A hinge shaft on a folding machine turns through 170°, in 6 mm journals at its two ends. Each journal needs a support that bolts to the end of an aluminium block. Seven hinges with two supports each make 2,100 a year, and one shape should do for both ends.

Origin on the shaft's axis, y across, z up:
- The block's end face spans y −28 to 30 and z −37 to −15, with a ledge below it at z −37. Two M5 threads, y −4 and 11, z −26; at the block's other end, y 4 and −11.
- A loose 8 mm pin lies in an open hole in the same face, at y −15, z −30. It must not come out.
- Bush: 6 × 8, with a 12 mm flange toward the block.
- A blade edge swings over the top, 8.9 mm from the axis at its nearest. At rest it lies beside the axis, at y 8, z −6 to −4.

The radial load is up to 250 N in any direction. Dry, linty air; no lubrication.

The blade's edge decides the shape: near the axis only a slim knuckle fits. I make the support from 5 mm S235 plate, laser-cut, with the bush seat reamed, then zinc plated. Aluminium would do for strength, but steel holds a pressed bush better in so thin a ring.

The knuckle is 12 mm across, which leaves 2.9 mm to the blade as it swings over the top, and 2 mm beside the neck when the blade is at rest. Beside the bush 2 × 2 mm of metal remains: 250 N over 20 mm² is 12.5 MPa. If the load acts sideways, the neck bends with 250 N × 15 mm, or 31 MPa.

Below z −15 the plate widens to 36 mm. It then covers nearly all of the pin's hole and keeps the pin in. The two screws are countersunk, so their heads lie flush. Turned round, the same plate fits the other end.

CAD program (CadQuery, mm):

```python
"""Hinge ear."""

import cadquery as cq

BLOCK_TOP = -15
BLOCK_STEP = -37
HEAD_HALF = 45
EAR_T, EAR_R, EAR_HALF, EAR_SEAT = 5, 6, 18, 8
EAR_SCREWS = [(-4, -26), (11, -26)]
LEAD_IN = 0.5
CLEAR = {2.5: 2.9, 3: 3.4, 4: 4.5, 5: 5.5, 6: 6.6, 8: 9}


def across_x(x):
    """Workplane with (y, z) coordinates; extrudes toward +x."""
    return cq.Workplane("YZ", origin=(x, 0, 0))


def countersink(body, d, plane, points):
    """A clearance hole for an ISO 10642 head."""
    return body.copyWorkplane(plane).pushPoints(points).cskHole(CLEAR[d], 2 * 1.12 * d, 90)


def seat(body, d, plane, points):
    """A reamed or bored seat with its lead-in."""
    return body.copyWorkplane(plane).pushPoints(points).cskHole(d, d + 2 * LEAD_IN, 90)


# Screw plate
ear = (
    across_x(HEAD_HALF)
    .center(0, (BLOCK_STEP + BLOCK_TOP) / 2)
    .rect(2 * EAR_HALF, BLOCK_TOP - BLOCK_STEP)
    .extrude(EAR_T)
    .edges("|X and >Z")
    .fillet(3)
    .edges("|X and <Z")
    .fillet(1)
)

# Round-topped neck, its lower end buried in the plate
neck = (
    across_x(HEAD_HALF)
    .center(0, BLOCK_TOP)
    .slot2D(2 * (EAR_R - BLOCK_TOP), 2 * EAR_R, 90)
    .extrude(EAR_T)
)
ear = (
    ear.union(neck)
    .edges("|X")
    .edges(
        cq.selectors.BoxSelector(
            (HEAD_HALF, -EAR_R - 1, BLOCK_TOP - 1),
            (HEAD_HALF + EAR_T, EAR_R + 1, BLOCK_TOP + 1),
        )
    )
    .fillet(2)
)

inner_face = cq.Workplane(cq.Plane(origin=(HEAD_HALF, 0, 0), xDir=(0, 1, 0), normal=(-1, 0, 0)))
ear = seat(ear, EAR_SEAT, inner_face, [(0, 0)])
ear = countersink(ear, 5, across_x(HEAD_HALF + EAR_T), EAR_SCREWS)

result = ear
```
